In a welding gun's 90 mm air cylinder, this loose piston decides how far the jaw opens: held back by 6 bar on its front, it must stop the working piston after 14 mm, and let go, it moves 30 mm forward. From the port plate on which it rests, the working piston, 81.5 mm across with an O-ring, lies inside it from 6 to 42 mm when the tips are closed, and the cylinder's front cap stands at 96 mm; a 22 mm rod slides through on the axis. Weld air at 6 bar also enters between the two pistons and must not push this one off its rest; two split guide rings, 8 mm wide with 87 mm bore, keep it straight. The yearly number is 120.

The positions give the shape: a cup with its rim on the port plate. The working piston's front is at 42 mm and may go 14 mm, so the cup is 56 mm deep. A 10 mm floor makes it 66 mm long, which leaves 30 mm to the front cap.

The cup's bore is 82 mm. Weld air then pushes it forward with 2,940 N, while air on its 90 mm front holds it back with 3,590 N, 1.22 times as much.

The wall is only 3.75 mm thick, and an O-ring groove would leave 1 mm of it. So the outer seal sits in the floor's rim, level with the rod's seal. The two shallow guide-ring grooves leave 2.5 mm, which carries 6 bar at about 10 MPa.

It is turned from aluminium 6061-T6, rim, grooves and both bores in one chucking, and hard anodised because the working piston's seal runs in it.

The part in OpenSCAD (millimetres):

```openscad
// Stop piston. A cup in which the working piston runs; origin in its rim, which stops on the port plate.

$fn = 192;

GROOVE_WIDTH = [[1.5, 2], [2, 2.7], [2.5, 3.3], [3, 4], [3.5, 4.7]];  // by O-ring cord
LEAD_IN = 0.5;
COATED = 0.15;
STROKE = 44;
WORK_STROKE = 14;
FRONT_X = -68;
FRONT_T = 30;
FRONT_REAR = FRONT_X - FRONT_T;
BORE = 90;
CUP_BORE = 82;
RIM_CHAMFER = 1;
ROD_D = 22;
FRONT_CAP_T = 24;
MID_X = -241;
MID_T = 14;
PLUG_L = 8;
HEAD_X = FRONT_REAR - FRONT_CAP_T - PLUG_L;  // inner face of the front cap
CUP_FLOOR = 10;
PISTON_PLAY = 0.5;
GUIDE_RING = [BORE - 3, 8];
STOP_X = MID_X + MID_T / 2 + PLUG_L;  // the stop piston's rim, at rest on the port plate
CUP_DEPTH = HEAD_X - (STROKE - WORK_STROKE) - CUP_FLOOR - STOP_X;
PISTON_GROOVE = BORE - 6;
ROD_GROOVE = 27.2;
CUP_SEAL_Z = CUP_DEPTH + CUP_FLOOR / 2;
CUP_GUIDE_Z = [9, CUP_DEPTH - 9];

outer = BORE - PISTON_PLAY;
top = CUP_DEPTH + CUP_FLOOR;

// Half section of the cup, with its chamfers.
module section() {
    cup_r = CUP_BORE / 2;
    outer_r = outer / 2;
    rod_r = (ROD_D + COATED) / 2;
    polygon([
        [cup_r, RIM_CHAMFER],
        [cup_r + RIM_CHAMFER, 0],
        [outer_r - LEAD_IN, 0],
        [outer_r, LEAD_IN],
        [outer_r, top - LEAD_IN],
        [outer_r - LEAD_IN, top],
        [rod_r + LEAD_IN, top],
        [rod_r, top - LEAD_IN],
        [rod_r, CUP_DEPTH + LEAD_IN],
        [rod_r + LEAD_IN, CUP_DEPTH],
        [cup_r, CUP_DEPTH]
    ]);
}

// Half section of a ring groove about z, centred on that height.
module groove(inner, outer, z, width) {
    translate([inner / 2, z - width / 2])
        square([(outer - inner) / 2, width]);
}

rotate_extrude()
    difference() {
        section();
        groove(PISTON_GROOVE, BORE, CUP_SEAL_Z, lookup(3.5, GROOVE_WIDTH));
        groove(ROD_D, ROD_GROOVE, CUP_SEAL_Z, lookup(3, GROOVE_WIDTH));
        for (z = CUP_GUIDE_Z)
            groove(GUIDE_RING[0], BORE, z, GUIDE_RING[1] + 0.2);
    }
```
